- Purpose: a lift-out cover over the electrics bay of an outdoor carrier, within 2 mm of the deck's level and walked on.
- Datum: centre plane, and the centre line of the 40 mm tube under the front edge.
- Neighbouring sheets: one ends at -1 mm, one starts at 614.5 mm, and those at the sides start 554 mm out.
- Rim supports: tubes centred at 0 and 613.5 mm, and 542 mm out on each side.
- M6 rivet nuts, with heads 13 mm across and 1.5 mm high: 135 and 405 mm out on both sides, at 10 and 603.5 mm; 542 mm out, at 80, 307 and 533.5 mm.
- Foam tape, 19 x 2.4 mm, seals under the rim.
- A 40 mm stiffening tube is bonded beneath at 429 mm. A frame tube crosses at 245 mm, 1.5 mm below the sheet.
- Load: 4 kN of spread cargo, or 1 kN under one boot.
- One person must be able to lift it. 150 a year.

One person has to lift a cover that fills a bay over a metre wide, so I use 3 mm aluminium 5052-H32. At 1,104 x 611.5 mm the sheet weighs 5.4 kg; steel would weigh about 16 kg. The edges leave 2 mm to every neighbour.

The sheet rests on the heads of the rivet nuts, which squeeze the 2.4 mm tape to 1.5 mm, or by 37 %. Fourteen 7 mm holes take the M6 screws. Under a boot the sheet may sag 1.5 mm; then the frame tube at 245 mm carries it too.

The tread is made of raised bars, 50 x 4 mm and 1.5 mm high, embossed on the turret punch that also cuts the outline and holes. Each bar leaves a hollow underneath, which would let water past the tape. So the rim stays flat for at least 20 mm, just more than the tape's width, and the bars also keep 12 mm from the screws' centres.

The part in FreeCAD (millimetres):

```python
"""Rear hatch.

x = 0 is the centre plane and z = 0 the underside of the sheet. The centre line of the tube under the front edge, from which the brief measures, lies at y = 546.5.
"""

import FreeCAD as App
import Part
from FreeCAD import Vector
from math import cos, dist, radians, sin

FRONT_AXLE, AXLE_PITCH = -790, 810
ARM, ARM_ANGLE = 283.5, 56  # centres of a new chain of 60 links; trailing, below level
PIVOT_AHEAD = ARM * cos(radians(ARM_ANGLE))
AXLES = [FRONT_AXLE + k * AXLE_PITCH for k in range(3)]
PIVOTS = [y - PIVOT_AHEAD for y in AXLES]
SIDES = (-1, 1)
TAIL_Y = 1220
DECK_T = 3
STRINGER_X = 542
SEAM_AHEAD = 125
SEAMS = [*(y - SEAM_AHEAD for y in PIVOTS), TAIL_Y - 60]  # three hatches lie between them, and open with rails and arch in place
HATCH_EDGE, HATCH_CORNER, SEAM_SCREWS = 10, 80, (-405, -135, 135, 405)
HATCH_HALF = STRINGER_X + HATCH_EDGE
HATCH_TAPE = (19, 2.4)
RIB, RIB_H, RIB_GRID, RIB_PAIR = (50, 4), 1.5, 45, 24


def polar(r, angle, centre=(0, 0)):
    return centre[0] + r * cos(radians(angle)), centre[1] + r * sin(radians(angle))


hatch_sides = lambda k: (SEAMS[k] + HATCH_CORNER, (SEAMS[k] + SEAMS[k + 1]) / 2, SEAMS[k + 1] - HATCH_CORNER)
HATCH_SCREWS = [(x, y) for y in (SEAMS[2] + HATCH_EDGE, SEAMS[3] - HATCH_EDGE) for x in SEAM_SCREWS] + [(s * STRINGER_X, y) for s in SIDES for y in hatch_sides(2)]
SCREW_HOLE_D = 7
SEAM_GAP = 1
right, left, front, rear = -HATCH_HALF, HATCH_HALF, SEAMS[2] + SEAM_GAP, SEAMS[3] - SEAM_GAP


def panel_ribs():
    """(x, y, angle) of each bar of the tread; edges and screws keep flat metal, and so does all that lies on the tape of a hatch."""
    ribs = []
    margin = HATCH_TAPE[0] + 5
    inside = lambda p: right + margin < p[0] < left - margin and front + margin < p[1] < rear - margin
    free = lambda p: all(dist(p, q) > 17 for q in HATCH_SCREWS)
    for j in range(int(front // RIB_GRID), int(rear // RIB_GRID) + 2):
        for i in range(-16 + j % 2, 17, 2):
            angle = 45 if j % 2 else -45
            for s in SIDES:
                middle = polar(s * RIB_PAIR / 2, angle + 90, (i * RIB_GRID, j * RIB_GRID))
                if all(inside(p) and free(p) for p in (polar(k * RIB[0] / 4, angle, middle) for k in range(-2, 3))):
                    ribs.append((*middle, angle))
    return ribs


def rib(length, width):
    """A bar with sloping sides, centred on the origin and standing on z = 0."""
    foot_l, foot_w = length + 2 * RIB_H, width + 2 * RIB_H
    wedge = Part.makeWedge(-foot_l / 2, 0, -foot_w / 2, -width / 2, -length / 2,
                           foot_l / 2, RIB_H, foot_w / 2, width / 2, length / 2)
    return wedge.rotated(Vector(0, 0, 0), Vector(1, 0, 0), 90)


def rib_bars(size, ribs, lift):
    bar = rib(*size)
    return [bar.rotated(Vector(0, 0, 0), Vector(0, 0, 1), angle).translated(Vector(x, y, lift)) for x, y, angle in ribs]


plate = Part.makeBox(left - right, rear - front, DECK_T, Vector(right, front, 0))
plate = plate.cut([Part.makeCylinder(SCREW_HOLE_D / 2, DECK_T + 2, Vector(x, y, -1)) for x, y in HATCH_SCREWS])

ribs = panel_ribs()
plate = plate.multiFuse(rib_bars(RIB, ribs, DECK_T))
result = plate.cut(rib_bars(RIB, ribs, 0))
Part.show(result)
```
